- A wire feeder of about 31 kg sits on two of these, on a trolley's shelf, and is lifted straight off to be carried to the work.
- Datum: the feeder's near edge, at the underside of its floor.
- The floor is 230 mm wide, with 10 mm holes at 20 and 210 mm along each rail.
- Steel pins of 8 × 45 mm locate it. They must stand 20 mm above the datum and stay in the rail for good.
- The shelf below is 2 mm sheet and can be welded to.
- Side load: a jolt of 1 g while the trolley is pushed.
- Indoors, with grinding dust; 600 a year.

A pin of 45 mm with 20 mm showing leaves 25 mm to hold it, so I choose 25 mm square tube. The pin then ends level with the rail's underside. Its hole is reamed to 8 N7 through both walls, which grip an m6 pin by 0.010 to 0.034 mm, 23 mm apart, centre to centre, and keep it upright. One wall alone would let it lean.

The load is small. The pins have play in the floor's holes, so one may take a 1 g jolt alone: 31 × 9.81 = 304 N. It bears on the floor 2 mm above the middle of the upper wall, which so takes 304 × 25 / 23 = 330 N on 8 × 2 mm, or 21 MPa, where S235 yields at 235. A 2 mm wall is enough, and the tube weighs about 0.31 kg where a solid bar would weigh 1.1.

It is sawn from S235 to 230 mm, the feeder's full width, drilled and reamed in a jig, welded to the shelf and coated with it. A silicone plug through both walls keeps the coat out of each reamed hole, and the pins are pressed in afterwards, down to the shelf. The 10 mm holes above leave 1 mm all round, so weld distortion doesn't jam the feeder. The ends stay open for plastic plugs.

CAD program (CadQuery, mm):

```python
"""Feeder rail. The origin is on the tube's axis at its near end; z runs along the rail and y up, so the brief's datum lies at y = 12.5."""

import cadquery as cq

TUBE_WALL = 2
TUBE_CORNER = 4
FEEDER = dict(width=230, rail=25)
FEEDER_PIN = (8, 45)


def feeder_rail_holes():
    """For the pins over which the feeder is set down"""
    return (
        cq.Workplane("XZ")
        .pushPoints([(0, z) for z in (20, FEEDER["width"] - 20)])
        .circle(FEEDER_PIN[0] / 2)
        .extrude(FEEDER["rail"], both=True)
    )


length = FEEDER["width"]
side = FEEDER["rail"]
holes = feeder_rail_holes()

bore = (
    cq.Workplane("XY")
    .rect(side - 2 * TUBE_WALL, side - 2 * TUBE_WALL)
    .extrude(length)
    .edges("|Z")
    .fillet(TUBE_CORNER - TUBE_WALL)
)

result = (
    cq.Workplane("XY")
    .rect(side, side)
    .extrude(length)
    .edges("|Z")
    .fillet(TUBE_CORNER)
    .cut(bore)
    .cut(holes)
)
```
